Please design the piece that ties the two main beams of a robot track together and passes their load out to the feet. Heights are from the floor, widths from the track's middle. The beams are 140 mm wide, centred at ±380, and rest on it at 110 mm. At each outer side of the beams, ±450, a foot begins: a flat 150 mm wide along the track, from 55 to 75 mm high, with an upright web above it. Gussets lie against this piece's sides, 150 mm apart.

The foot's screw is at 493 mm and pushes up with as much as 31 kN. A sheet deck support stands on top and is held down by two M6 screws at ±200 mm, 28 mm to one side of the centre line. The whole frame is welded and goes through a stress-relief furnace. Volume is 600 a year.

Load comes down at 380 mm and is met at 493, so the piece bends under 31 kN × 113 mm = 3.5 kN m. A flat box tube suits that: S235, 150 × 50 with a 6 mm wall. Its section modulus is about 35,700 mm³, so the stress is 98 MPa before the beams and gussets take any share.

The 150 mm width matches foot and gussets, so their seams run straight on. At 50 mm high its underside stays 60 mm above the floor.

It is sawn to 900 mm, flush with the beams' outer sides, where foot and web close the open ends. Two M6 threads at ±200 mm, 28 mm off centre, take the deck support. They go through the top wall only and also vent the closed tube in the furnace.

The part in FreeCAD (millimetres):

```python
"""Cross member. z = 0 is at half its height, 85 mm above the floor; X is from the track's middle."""

import FreeCAD as App
import Part
from FreeCAD import Vector

SIDES = (1, -1)  # right, left
BEAM_W = 140
BEAM_X = 380
BEAM_OUT = BEAM_X + BEAM_W / 2
CROSS_W, CROSS_H, CROSS_WALL, CROSS_R = 150, 50, 6, 10  # cross member between each pair of feet
SUPPORT_SCREW_X = 200
SUPPORT_HOLE = 28


def rounded_bar(width, height, radius):
    """A solid bar along X, with its long edges rounded."""
    bar = Part.makeBox(2 * BEAM_OUT, width, height, Vector(-BEAM_OUT, -width / 2, -height / 2))
    return bar.makeFillet(radius, [e for e in bar.Edges if e.BoundBox.XLength > BEAM_OUT])


def box_tube(width, height, wall, radius):
    """A hollow section along X."""
    outside = rounded_bar(width, height, radius)
    inside = rounded_bar(width - 2 * wall, height - 2 * wall, radius - wall)
    return outside.cut(inside)


tube = box_tube(CROSS_W, CROSS_H, CROSS_WALL, CROSS_R)
for side in SIDES:  # M6 for the deck support; they vent the tube too
    base = Vector(side * SUPPORT_SCREW_X, -SUPPORT_HOLE, CROSS_H / 2 - 2 * CROSS_WALL)
    tube = tube.cut(Part.makeCylinder(6 / 2, 3 * CROSS_WALL, base))

result = tube
Part.show(result)
```
